On a laser marker, a plate must stand across a flat base 220 mm wide and hold the scan head on its front. The beam passes through it 73 mm above the base, inside a tube of 25.97 mm outside diameter that also centres the head. Four M6 bolts clamp the head, 26 mm either side of the beam and 18 mm above and below; two 8 mm dowels, 24 mm either side, keep it plumb. Head and spacers weigh 5 kg, centred 150 mm ahead. Two 12 mm braces support the back, 95 mm either side. Leads cross the top edge. 25 a year.

Tilt matters more than strength, since it moves the mark. I mill the upright from 20 mm 6061 plate, 220 wide and 156 high. The head's 7.4 N m bends it by 7,400 x 73/(69,000 x 89,000), about 0.09 mrad, even if it were as narrow as its two feet all the way up and had no braces. That is 0.04 mm at work 400 mm below.

The 26 mm bore fits the tube closely. The dowels enter level slots 8.02 mm high, so they stop the head turning and leave the sideways centring to the tube. In height they hold the head too, with 0.02 mm of play against the tube's 0.03 mm, so I mill bore and slots in one setting to keep them level with each other.

A notch 86 mm wide and 25 mm high leaves two feet. Each takes two M6 screws and a dowel from below. Two M5 clearance holes a side take the braces' screws. Two small holes at the top hold a cable tie. Black anodising dulls stray light.

CAD program (FreeCAD, mm):

```python
"""Upright."""

import FreeCAD as App
import Part
from FreeCAD import Vector

RIGHT = Vector(1, 0, 0)
LEFT = Vector(-1, 0, 0)
UP = Vector(0, 0, 1)
DOWN = Vector(0, 0, -1)
BOTH = (-1, 1)
PITCH = {3: 0.5, 4: 0.7, 5: 0.8, 6: 1, 8: 1.25, 10: 1.5, 12: 1.75}
TAP_DRILL = {3: 2.5, 4: 3.3, 5: 4.2, 6: 5, 8: 6.8, 10: 8.5, 12: 10.2}
CLEARANCE = {3: 3.4, 4: 4.5, 5: 5.5, 6: 6.6, 8: 9, 10: 11}
DRILL_POINT = 0.3
LEAD_IN = 0.5

PRESS = 0.01
BASE_W = 220
BASE_T = 16
BEAM_H = 73
UPRIGHT_T = 20
UPRIGHT_H = 156
GUSSET_Y = 95
BEAM_BORE = 26
NOTCH_W, NOTCH_H, NOTCH_R, TIE_HOLES = 86, 25, 7, [(s * 6, UPRIGHT_H - 8) for s in BOTH]
DOWEL_D, DOWEL_L, DOWEL_Y, DOWEL_PLAY, DOWEL_TRAVEL = 8, 20, 75, 0.02, 2
HEAD_DOWELS = [(s * 24, BEAM_H) for s in BOTH]  # beside the beam, at each joint from upright to head
UPRIGHT_DOWELS = [(UPRIGHT_T / 2, s * DOWEL_Y) for s in BOTH]
# Screws: diameter, length, points of the heads, the way the heads face
UPRIGHT_SCREWS = (6, 20, [Vector(UPRIGHT_T / 2, s * y, 7 - BASE_T) for s in BOTH for y in (56, 95)], DOWN)
GUSSET_SCREWS = (5, 30, [Vector(0, s * GUSSET_Y, z) for s in BOTH for z in (30, 72)], LEFT)
HEAD_BOLTS = (6, 100, [Vector(UPRIGHT_T, a * 26, BEAM_H + b * 18) for a in BOTH for b in BOTH], RIGHT)


def lead_in(d, mouth, way):
    """The chamfer at the mouth of a seat that opens toward way."""
    return Part.makeCone(d / 2 + LEAD_IN, d / 2, LEAD_IN, mouth, -way)


def passages(screws):
    """Clearance holes."""
    d, length, points, way = screws
    return [Part.makeCylinder(CLEARANCE[d] / 2, length, p, -way) for p in points]


def drilled(d, depth, point, way):
    """A blind hole from point along way, with the drill's point."""
    hole = Part.makeCylinder(d / 2, depth, point, way)
    tip = Part.makeCone(d / 2, 0, DRILL_POINT * d, point + way * depth, way)
    return hole.fuse(tip)


def blind_thread(d, depth, point, way):
    """A tapped hole that takes a screw to depth, with the tap's run-out and the drill's point."""
    thread, core = depth + 2 * PITCH[d], TAP_DRILL[d]
    floor = thread + 3 * PITCH[d]
    return drilled(core, floor, point, way).fuse(Part.makeCylinder(d / 2, thread, point, way))


def threads(screws):
    """Blind tapped holes."""
    d, length, points, way = screws
    return [blind_thread(d, length, p, -way) for p in points]


def dowel_holes(points):
    """Blind holes that dowels are pressed into, upward from z = 0."""
    return [drilled(DOWEL_D - PRESS, DOWEL_L / 2 + 4, Vector(x, y, 0), UP) for x, y in points]


def dowel_slot(y, z, depth):
    r = (DOWEL_D + DOWEL_PLAY) / 2
    end = (DOWEL_D + DOWEL_TRAVEL) / 2
    c = end - r
    a, b = Vector(0, y - c, z - r), Vector(0, y + c, z - r)
    e, f = Vector(0, y + c, z + r), Vector(0, y - c, z + r)
    wire = Part.Wire([
        Part.LineSegment(a, b).toShape(),
        Part.Arc(b, Vector(0, y + end, z), e).toShape(),
        Part.LineSegment(e, f).toShape(),
        Part.Arc(f, Vector(0, y - end, z), a).toShape(),
    ])
    return Part.Face(wire).extrude(RIGHT * depth)


def make_upright():
    upright = Part.makeBox(UPRIGHT_T, BASE_W, UPRIGHT_H, Vector(0, -BASE_W / 2, 0))
    notch = Part.makeBox(UPRIGHT_T, NOTCH_W, 2 * NOTCH_H, Vector(0, -NOTCH_W / 2, -NOTCH_H))
    notch = notch.makeFillet(NOTCH_R, [e for e in notch.Edges if e.BoundBox.XLength > 1])
    upright = upright.cut(notch)

    cuts = [Part.makeCylinder(BEAM_BORE / 2, UPRIGHT_T, Vector(0, 0, BEAM_H), RIGHT)]
    cuts += [Part.makeCylinder(CLEARANCE[3] / 2, UPRIGHT_T, Vector(0, y, z), RIGHT) for y, z in TIE_HOLES]
    cuts += passages(HEAD_BOLTS)
    cuts += passages(GUSSET_SCREWS)
    cuts += threads(UPRIGHT_SCREWS)
    cuts += dowel_holes(UPRIGHT_DOWELS)
    cuts += [dowel_slot(y, z, DOWEL_L / 2 + 1) for y, z in HEAD_DOWELS]
    upright = upright.cut(cuts)
    return upright.cut(lead_in(BEAM_BORE, Vector(UPRIGHT_T, 0, BEAM_H), RIGHT))


result = make_upright()
Part.show(result)
```
